A robot's forearm is a thin tube that plugs into a slit aluminium neck at each end. This part closes the neck on the tube.

- Neck: 50 mm outside at one end of the tube and 49.8 at the other, socket for a 45 mm tube, slit 3.2 mm wide. At least 19 mm of its length is free.
- Play to close: up to 0.2 mm on the diameter.
- Load: the joint bends under 60 N·m. Separate cross screws stop the tube from turning or sliding out, so this part only has to remove the play.
- It is opened in the field with one hex key, and must not need a loose nut.
- Rain and mud; it shows on the finished arm.
- 80 a year.

One ring with one screw is enough, because the cross screws already secure the tube. It is milled from 12 mm 6061 plate, which makes the plate's thickness the ring's width, and anodised.

The band is 4 mm thick: thin enough to follow the neck as it closes. Taking up 0.2 mm on the tube and another 0.2 on the smaller neck needs about 1.3 mm round the circumference, and the 5.2 mm slit has plenty left.

The ear carries an M5 screw 35 mm from the axis. One half is drilled to clear it and the other is threaded, so no nut gets lost. At 3 N·m the screw pulls about 3 kN. That puts 3,000 / (4 × 12) = 63 MPa of plain tension in the band, which the neck supports against bending. At the ear's root, 6 mm inside the screw, each 7.4 mm half bends with 165 MPa, against a yield near 275. Radii of 4.5 mm where ear meets band keep that corner from cracking.

CAD program (build123d, mm):

```python
"""Wrist clamp."""

import math
from collections import namedtuple
from build123d import *

Joint = namedtuple("Joint", "name offset teeth drum half neck tube wall cavity disc disc_t front rear seal bolt pcd spline motor duct duct_r ducts drop")
SMALL = Joint("Wrist", 33, 22, 78, 31, 50, 45, 1.5, 60, 61, 5.5, (30, 47, 9), (25, 37, 7), (35, 52, 7), 4, 24, 0, 32, 3.5, 20.7, [(256, 17.5), (243, 23), (230, 26.5)], 0)
RING_W = 12
CLEAR = {2.5: 2.9, 3: 3.4, 4: 4.5, 5: 5.5, 6: 6.6, 8: 9, 10: 11}


def toward(at, way, x=None):
    """A place whose z points along way."""
    return Plane(at, x_dir=x, z_dir=way).location


def outline(*points, bevel=False):
    """A face through points (x, y); a third number rounds that corner, or bevels it."""
    spots, corners = [Vector(*p[:2]) for p in points], []
    for k, (p, here) in enumerate(zip(points, spots)):
        back, on = (spots[k - 1] - here).normalized(), (spots[(k + 1) % len(spots)] - here).normalized()
        size, half = p[2] if len(p) > 2 else 0, math.radians(back.get_angle(on)) / 2
        leg = size if bevel else size / math.tan(half)
        corners.append((here + back * leg, here + (back + on).normalized() * size * (1 / math.sin(half) - 1), here + on * leg) if size else (here, None, here))
    edges = []
    for (start, middle, end), following in zip(corners, corners[1:] + corners[:1]):
        if middle is not None:
            edges.append(Edge.make_line(start, end) if bevel else Edge.make_three_point_arc(start, middle, end))
        if (following[0] - end).length > 1e-6:
            edges.append(Edge.make_line(end, following[0]))
    face = Face(Wire(edges))
    return face if face.normal_at().Z > 0 else -face


def section(*points):
    """The half section (r, z) of a turned piece; a third number is a chamfer."""
    return Plane.XZ * outline(*points, bevel=True)


def on(z, points):
    """Places on the level z, whose holes go down."""
    return Locations(*[(x, y, z) for x, y in points])


def through(d, points=((0, 0),)):
    with on(0, points):
        Hole(d / 2, 1000)


def bore(d, depth, lead=0):
    """A flat-bottomed hole at the current places, with a lead-in chamfer."""
    cut = section((0, 0), (d / 2 + lead, 0), *([(d / 2, -lead)] if lead else []), (d / 2, -depth), (0, -depth))
    add(Solid.revolve(cut, 360, Axis.Z), mode=Mode.SUBTRACT)


def slab(x, y, z, mode=Mode.ADD):
    """A box between two values on each axis."""
    with Locations((sum(x) / 2, sum(y) / 2, sum(z) / 2)):
        Box(abs(x[1] - x[0]), abs(y[1] - y[0]), abs(z[1] - z[0]), mode=mode)


joint = SMALL

r = joint.neck / 2
with BuildPart() as ring:  # the ear lies on -x
    with BuildSketch() as plan:
        Circle(r + 4)
        add(outline((0, -10), (0, 10), (-r - 16, 10, 3), (-r - 16, -10, 3)))
        fillet([v for v in plan.vertices() if abs(math.hypot(v.X, v.Y) - r - 4) < 0.01 and v.X < 0], 4.5)
    extrude(amount=RING_W)
    through(2 * r)
    slab((-r - 17, 0), (-2.6, 2.6), (0, RING_W), Mode.SUBTRACT)
    with Locations(toward((-r - 10, 12, RING_W / 2), (0, 1, 0))):
        bore(CLEAR[5], 12)
        bore(5, 24)

result = ring.part
```
